Please design the upright that ties together the two side panels of a telescope's base. Heights are from the turntable it stands on; widths are from the centre line.

- The side panels' inner faces are at ±147 mm. Each is drilled for 6 mm furniture screws at heights 34, 175.5 and 317 mm; they reach 32 mm into your part.
- Two such screws come up through the turntable at ±75 mm and reach in 35 mm.
- A carrying handle in front takes two M8 bolts on the centre line, at heights 43 and 189 mm. It pulls outward with 125 N.
- An eyepiece tray in front takes three 3.5 mm screws at height 314 mm, at 0 and ±70 mm.
- A rubber bumper behind, at height 127 mm, has a 4.8 mm screw that reaches in 13.4 mm.

The round telescope tube swings above, so stay below 420 mm. Expect dew. Volume is 3,000 a year.

This is a flat brace with many holes, so I rout it from 18 mm melamine-faced MDF. It is 294 mm wide, to fill the space between the sides, and 387 mm high. That takes in the top screws at 317 mm and stays below the tube.

The top has a scallop of 165 mm radius, 29 mm deep at the middle, which gives the round tube more room there. The corners stay high, where they brace the sides.

Routing leaves the top edge as bare MDF, which swells in dew, so I have 1 mm ABS edge banding glued along the whole top, scallop included, before the panel is fitted. It comes from the roll as a piece of its own, and the program draws the board without it. With the banding the panel is 388 mm high, still below 420 mm.

Edge screws split board without pilots, so each gets a 4.2 mm hole at mid-thickness: 37 mm deep in the sides and 40 mm in the bottom, a little past the screw tips. The handle bolts get 8.5 mm through holes and the tray screws 2.5 mm pilots, also drilled through. The bumper's 3.5 mm pilot is 14.5 mm deep and stays blind, so it doesn't come out in front.

If only 200 mm of the height resists the handle, bending is 125 x 294 / 4 / (200 x 18² / 6) = 0.9 MPa, which is low for MDF.

The part in CadQuery (millimetres):

```python
"""Front panel, lying on its back: heights run along Y from the bottom edge, and the front face is at z = BOARD."""

import cadquery as cq

BOARD = 18
INSIDE = 147
FRONT_H = 387  # the board alone; the edge banding glued along the top adds 1
SCALLOP_R = 165
SCALLOP_DEPTH = 29
PANEL_SCREWS = [34 + 141.5 * i for i in range(3)]
FRONT_FLOOR_SCREWS = (-75, 75)
HANDLE_H = 116
HANDLE_BOLT = 73
TRAY_H = 326
TRAY_SCREWS, TRAY_SCREW_DROP = (-70, 0, 70), 12
BUMPER_H = 127


def drilled(plane, d, depth):
    """A pilot hole with a conical end, running from the plane's origin along its y axis."""
    return (
        cq.Workplane(plane)
        .polyline([(0, -1), (d / 2, -1), (d / 2, depth), (0, depth + 0.3 * d)])
        .close()
        .revolve(360, (0, 0), (0, 1))
    )


FRONT_HOLES = {
    8.5: [(0, HANDLE_H + s * HANDLE_BOLT) for s in (-1, 1)],
    2.5: [(x, TRAY_H - TRAY_SCREW_DROP) for x in TRAY_SCREWS],
}
FRONT_PILOTS = (
    [(cq.Plane((x, 0, BOARD / 2), (1, 0, 0), (0, 0, 1)), 4.2, 40) for x in FRONT_FLOOR_SCREWS]
    + [
        (cq.Plane((s * INSIDE, h, BOARD / 2), (0, s, 0), (0, 0, 1)), 4.2, 37)
        for s in (-1, 1)
        for h in PANEL_SCREWS
    ]
    + [(cq.Plane((0, BUMPER_H, 0), (1, 0, 0), (0, -1, 0)), 3.5, 14.5)]
)

scallop = (
    cq.Workplane("XY")
    .center(0, FRONT_H - SCALLOP_DEPTH + SCALLOP_R)
    .circle(SCALLOP_R)
    .extrude(BOARD)
)
panel = (
    cq.Workplane("XY")
    .box(2 * INSIDE, FRONT_H, BOARD, centered=(True, False, False))
    .cut(scallop)
)
for d, places in FRONT_HOLES.items():
    panel = panel.faces(">Z").workplane(origin=(0, 0, BOARD)).pushPoints(places).hole(d)
for plane, d, depth in FRONT_PILOTS:
    panel = panel.cut(drilled(plane, d, depth))

result = panel
```
